In a walking exoskeleton, two waist arms slide sideways in a groove across a back support. This part closes the groove's front and clamps the arms at the chosen hip width.

Datum: the machine's middle, Y to the left, Z up from the hip axes.

- The support's front face is 210 mm wide, from Z 113 to 191, with eight M4 threads at Y ±30 and ±90, Z 120 and 187.
- The arms lie flush with that face, from Z 128 to 183. Each has two M8 threads, 14 deep, at Z 142 and 169.
- These threads travel from 13 to 58 mm either side of the middle, and the part must end the travel there.
- The fitter must be able to read each arm's position in 5 mm steps.
- A locked hip puts up to 230 N·m on an arm, about the Y axis.
- Painted surroundings, indoors. 50 a year.

The job is a flat plate with slots, so I laser cut it from 8 mm 6061-T6, to the support's own outline. The eight 4.5 mm screw holes are drilled afterwards: the upper row leaves only 1.75 mm of metal to the plate's edge, which a laser would melt in plate this thick.

230 N·m over the arm's 55 mm height is 4.2 kN at one edge. That edge lies 4 to 8 mm from a row of M4 screws, so the load goes almost straight into the two nearest, about 2 kN each, and bends the plate little.

Four 9 mm slots take the M8 screws. Their centre lines run from 13.5 to 57.5 mm, and with 0.5 mm of play the screws stop at exactly 13 and 58. There are 18 mm of metal between the upper and lower slots.

The scale is engraved in that strip: ten lines a side at 5 mm pitch, each 9 mm tall and 0.3 mm deep. They sit between the two screw heads, so the heads themselves are the pointer.

The model, in build123d:

```python
"""Clamp plate."""

import math
from functools import cache
from build123d import *

PELVIS = 380
TOE_OUT = 7
PELVIS_RANGE = (320, 410)
CLEARANCE = {2.5: 2.9, 3: 3.4, 4: 4.5, 5: 5.5, 6: 6.6, 8: 9, 10: 11}
HIP_X = (-18, 28)
ARM_T = 32
ARM_R = 62
ARM_LEAD = 14
ARM_CLAMP = 43
ARM_CLAMP_H = (142, 169)
SUPPORT_W = 210
SUPPORT_H = (113, 191)
SUPPORT_R = 8
CLAMP_PLATE_T, WIDTH_TICK = 8, (5, 9, 0.3)  # a scale between the slots, by which the width is set beforehand: step, length, depth
CLAMP_PLATE_SCREWS = [(y, z) for y in (-90, -30, 30, 90) for z in (120, 187)]


def sin(angle):
    return math.sin(math.radians(angle))


def cos(angle):
    return math.cos(math.radians(angle))


def turned(x, y, angle):
    return x * cos(angle) - y * sin(angle), x * sin(angle) + y * cos(angle)


ARM_BEND = turned(HIP_X[0] - ARM_LEAD, ARM_T / 2 - ARM_R, TOE_OUT)  # centre of the waist arm's bow: behind and inboard of the hip
ARM_X = ARM_BEND[0] - ARM_R
SUPPORT_FRONT = ARM_X + ARM_T / 2
WIDTH_TRAVEL = [(width - PELVIS) / 2 for width in PELVIS_RANGE]
WIDTH_TICKS = [s * (ARM_CLAMP + travel) for s in (-1, 1) for travel in range(int(WIDTH_TRAVEL[0]), int(WIDTH_TRAVEL[1]) + 1, WIDTH_TICK[0])]
AFT = (-1, 0, 0)


def upright(x):
    return Plane.YZ.offset(x)


def outline(*points):
    """A polygon; a third number rounds that corner."""
    area = sum(a[0] * b[1] - b[0] * a[1] for a, b in zip(points, points[1:] + points[:1]))
    with BuildSketch() as sketch:
        Polygon(*[p[:2] for p in points[:: 1 if area > 0 else -1]], align=None)
        for x, y, *radius in points:
            if radius and radius[0]:
                fillet(sketch.vertices().sort_by_distance((x, y, 0))[0], radius[0])
    return sketch.sketch


def slot(a, b, width):
    with BuildSketch() as sketch:
        with Locations(((a[0] + b[0]) / 2, (a[1] + b[1]) / 2)):
            SlotCenterToCenter(math.dist(a, b), width, rotation=math.degrees(math.atan2(b[1] - a[1], b[0] - a[0])))
    return sketch.sketch


@cache
def turning(*profile):
    """A solid of revolution about Z from (diameter, z) pairs."""
    with BuildPart() as part:
        with BuildSketch(Plane.XZ):
            add(outline(*[(d / 2, z) for d, z in profile]))
        revolve(axis=Axis.Z)
    return part.part


def plain(d, depth):
    return turning((0, 0), (d, 0), (d, -depth), (0, -depth))


def drill(cutter, way, points):
    """Cuts a hole from each point along way."""
    with Locations(*[Plane(point, z_dir=-Vector(way)).location for point in points]):
        add(cutter, mode=Mode.SUBTRACT)


def at_depth(x, points):
    return [(x, y, z) for y, z in points]


def support_outline():
    (z0, z1), half = SUPPORT_H, SUPPORT_W / 2
    return outline((-half, z0, SUPPORT_R), (half, z0, SUPPORT_R), (half, z1, 2), (-half, z1, 2))


play = (CLEARANCE[8] - 8) / 2
with BuildPart() as plate:
    with BuildSketch(upright(SUPPORT_FRONT)):
        add(support_outline())
        for s in (-1, 1):
            for z in ARM_CLAMP_H:
                add(slot((s * (ARM_CLAMP + WIDTH_TRAVEL[0] + play), z), (s * (ARM_CLAMP + WIDTH_TRAVEL[1] - play), z), CLEARANCE[8]), mode=Mode.SUBTRACT)
    extrude(amount=CLAMP_PLATE_T)
    _, length, depth = WIDTH_TICK
    with BuildSketch(upright(SUPPORT_FRONT + CLAMP_PLATE_T)):
        with Locations(*[(y, sum(ARM_CLAMP_H) / 2) for y in WIDTH_TICKS]):
            Rectangle(depth, length)
    extrude(amount=-depth, mode=Mode.SUBTRACT)
    drill(plain(CLEARANCE[4], CLAMP_PLATE_T), AFT, at_depth(SUPPORT_FRONT + CLAMP_PLATE_T, CLAMP_PLATE_SCREWS))

result = plate.part
```
